- Holds the locating bearing of a slow, heavily loaded wheel in a welded bracket.
- Datum: the outer face of the bracket's cheek, a 12 mm steel plate with a 130 mm hole.
- Bearing: 50 × 90 × 28 mm, sealed. It is pushed in from outside and must be held both ways with a few tenths of play.
- A cover closes the outside. It seats on the datum face, reaches 3 mm into the bore that holds the bearing, and is held by four M8 bolts on a 106 mm circle.
- A spacer with a 76 mm flange must pass through from outside before the bearing goes in.
- The turning wheel's face is 45 mm inside the datum.
- Load: 16.6 kN radial at about 1 rpm, and about 3 kN axial.
- The bearing's axis must end up true to a second bearing in the same bracket.
- 600 a year.

A 12 mm plate is too thin to hold a 28 mm bearing, so a thicker ring is welded into it. S235 welds to the plate without trouble, and a round piece like this is turned from bar.

The ring is 40 mm long, which leaves 5 mm to the wheel. Inside the plate it widens to 140 mm: that step stops against the plate and gives a corner for the weld. The part in the hole is 129.5 mm, with a 4 mm chamfer outside, so that weld can be dressed flush under the cover.

The 90 mm H7 seat is 31.4 mm deep: 3 for the cover's spigot, 28 for the bearing, 0.4 play. Behind it an 80 mm bore leaves a 5 mm shoulder and still passes the 76 mm flange. Pressure on the seat is 16,600 / (90 × 28) = 6.6 MPa, so alignment matters more than strength. The seat is therefore finish-bored after welding. The M8 threads are 20 mm deep and blind.

The model, in CadQuery:

```python
"""Front boss."""

import cadquery as cq

FRONT_CHEEK_T = 12
COVER_PCD = 106
COVER_BOLT = 8
COVER_SPIGOT = 3
BEARING_OD = 90
BEARING_B = 28
BEARING_PLAY = 0.4
BOSS_D, BOSS_HOLE, BOSS_SHOULDER, BOSS_PLAY, WELD_CHAMFER = 140, 130, 80, 0.5, 4  # the outer weld is dressed flush under the cover
FRONT_BOSS = dict(cheek_t=FRONT_CHEEK_T, length=40, seat=COVER_SPIGOT + BEARING_B + BEARING_PLAY)  # locates its bearing
BOSS_TAP, BOSS_DRILL = 20, 24  # depths for the cover bolts
LEAD_IN = 1
TAP_DRILL = {3: 2.5, 4: 3.3, 6: 5, 8: 6.8, 10: 8.5, 16: 14}


def half_section(points):
    """The half section of a round piece, from (diameter, z) corners."""
    return cq.Workplane("XZ").polyline([(d / 2, z) for d, z in points]).close()


def tapped_hole(size, tap_depth, drill_depth):
    """Drilled down from z = 0, ending in the drill's point."""
    d = TAP_DRILL[size]
    return half_section([
        (0, 0), (size, 0), (size, -tap_depth), (d, -tap_depth),
        (d, -drill_depth), (0, -drill_depth - 0.3 * d),
    ]).revolve(360, (0, 0, 0), (0, 1, 0))


def bearing_boss(cheek_t, length, seat):
    """Its outer face lies on z = 0. The bearing's seat is H7."""
    bore = [(BOSS_SHOULDER, -length), (BOSS_SHOULDER, -seat), (BEARING_OD, -seat)]
    boss = half_section([
        (BEARING_OD + 2 * LEAD_IN, 0), (BOSS_HOLE - BOSS_PLAY - 2 * WELD_CHAMFER, 0), (BOSS_HOLE - BOSS_PLAY, -WELD_CHAMFER), (BOSS_HOLE - BOSS_PLAY, -cheek_t),
        (BOSS_D, -cheek_t), (BOSS_D, LEAD_IN - length), (BOSS_D - 2 * LEAD_IN, -length), *bore, (BEARING_OD, -LEAD_IN),
    ]).revolve(360, (0, 0, 0), (0, 1, 0))
    hole = tapped_hole(COVER_BOLT, BOSS_TAP, BOSS_DRILL).val()
    holes = cq.Workplane("XY").polarArray(COVER_PCD / 2, 0, 360, 4).eachpoint(lambda loc: hole.moved(loc))
    return boss.cut(holes)


result = bearing_boss(**FRONT_BOSS)
```
